We need a closure for each end of a hardened steel rail in a small air slide. The rail is 30 mm wide and 15.5 high. A strip of rollers runs in a 90 degree groove along each side and can creep; the closure must catch it.

Measure from the middle of the rail's end face, at its seat. The grooves are centred 9.5 mm up, and their roots lie 12.9 mm to each side; the strip reaches in to 13.95 mm. The end face has two M4 threads, 9.25 mm up and 7 mm to each side.

Steel bars slide past 16.5 mm from the middle. A moving plate comes within 4 mm of the end face, and a ceiling lies 16 mm above the seat. Allow 50 N from a creeping strip. The parts are greased and work at -10 to 60 °C. Quantity: 3,000 a year.

Only 4 mm is free ahead of the rail, so this is a flat plate with flush screws. I cut it by laser from 3 mm stainless 304, which needs no coating, and countersink it afterwards.

It is 29.5 mm wide, 0.25 mm inside each side of the rail, so it cannot touch the passing bars. It still overlaps the strip by 14.75 − 13.95 = 0.8 mm, enough to catch it. Its height of 12 mm spans the grooves and stays inside the rail's section.

The 4.5 mm holes have 8.4 mm countersinks, which sink an M4 head and leave about 1 mm of straight hole. One screw stands near each groove, so either strip pushes close to a screw. Corners of 1.5 mm radius remove the sharp points.

The part in FreeCAD (millimetres):

```python
"""Rail stopper.

The origin is the middle of its back face, which lies on the rail's end 9.25 mm above the seat; x runs across the rail, and z points away from it.
"""

import FreeCAD as App
import Part
from FreeCAD import Vector

SIDES = (1, -1)
RAIL_W = 30
STOPPER_T, STOPPER_H, STOPPER_R, STOPPER_HOLE, STOPPER_SINK_D = 3, 12, 1.5, 4.5, 8.4
RAIL_STOPPER_W, RAIL_STOPPER_Y = RAIL_W - 0.5, 7
width = RAIL_STOPPER_W
holes = [s * RAIL_STOPPER_Y for s in SIDES]

plate = Part.makeBox(width, STOPPER_H, STOPPER_T, Vector(-width / 2, -STOPPER_H / 2, 0))
corners = [e for e in plate.Edges if e.BoundBox.ZLength > STOPPER_T / 2]
plate = plate.makeFillet(STOPPER_R, corners)

sink_depth = (STOPPER_SINK_D - STOPPER_HOLE) / 2  # 90 degree countersink
for x in holes:
    plate = plate.cut(Part.makeCylinder(STOPPER_HOLE / 2, STOPPER_T, Vector(x, 0, 0)))
    plate = plate.cut(Part.makeCone(STOPPER_HOLE / 2, STOPPER_SINK_D / 2, sink_depth, Vector(x, 0, STOPPER_T - sink_depth)))

result = plate
Part.show(result)
```
